Dishes ride on a loose plastic liner in a robot's tray, and the liner must not slide. We need the layer between liner and tray. Datum is the middle of the tray's floor. The floor is 416 x 266 mm inside its folded rims, with 2 mm bend radii. An 8 mm rail stands along each side, 199 mm from the middle. In the upper tray four M5 button heads, 9.5 mm across and 2.75 high, stand on the floor 180 mm to each side, 33 and 78 mm towards the front; the lower tray has none. The liner's foot is flat over 367 x 243 mm and must lie level. Load: 5 kg, braking at 1.2 m/s² on the level. It meets spilt food and gets washed. Both trays take the same part: 300 a year.

Braking asks for a friction of about 1.2 / 9.8 = 0.12. Soft rubber should give that even when damp, which a test must confirm. I take food-grade silicone sheet, since it stands washing and hot dishes.

It is 3 mm thick because the screw heads are 2.75 mm high: the liner lies on the mat and not on the heads. Four 11 mm holes let the heads through and keep the mat from creeping forward. In the lower tray the same holes stay empty, which is cheaper than stocking two kinds.

The outline is 386 x 258 mm with 8 mm corners. That leaves 2 mm to each rail and 4 mm to the front and rear rims, so the mat clears the bends and lies flat, and it still supports the liner's whole foot. Laser cutting needs no die. The mat is loose, so it lifts out for cleaning.

The part in FreeCAD (millimetres):

```python
"""Tray mat. Non-slip mat"""

import FreeCAD as App
import Part
from FreeCAD import Vector

ARM_X = 180
HAND_BOLTS = (-355, -400)
TRAY_L = 270
TRAY_Y = -322
RAIL_D = 8
RAIL_X = 199
TRAY_BOLTS = [(side * ARM_X, y - TRAY_Y) for side in (1, -1) for y in HAND_BOLTS]
MAT_T = 3

width = 2 * RAIL_X - RAIL_D - 4
length = TRAY_L - 12

mat = Part.makeBox(width, length, MAT_T, Vector(-width / 2, -length / 2, 0))
corners = [e for e in mat.Edges if abs(e.CenterOfMass.z - MAT_T / 2) < 0.01]
mat = mat.makeFillet(8, corners)

holes = [Part.makeCylinder(5.5, MAT_T + 2, Vector(x, y, -1)) for x, y in TRAY_BOLTS]
mat = mat.cut(holes)

result = mat
Part.show(result)
```
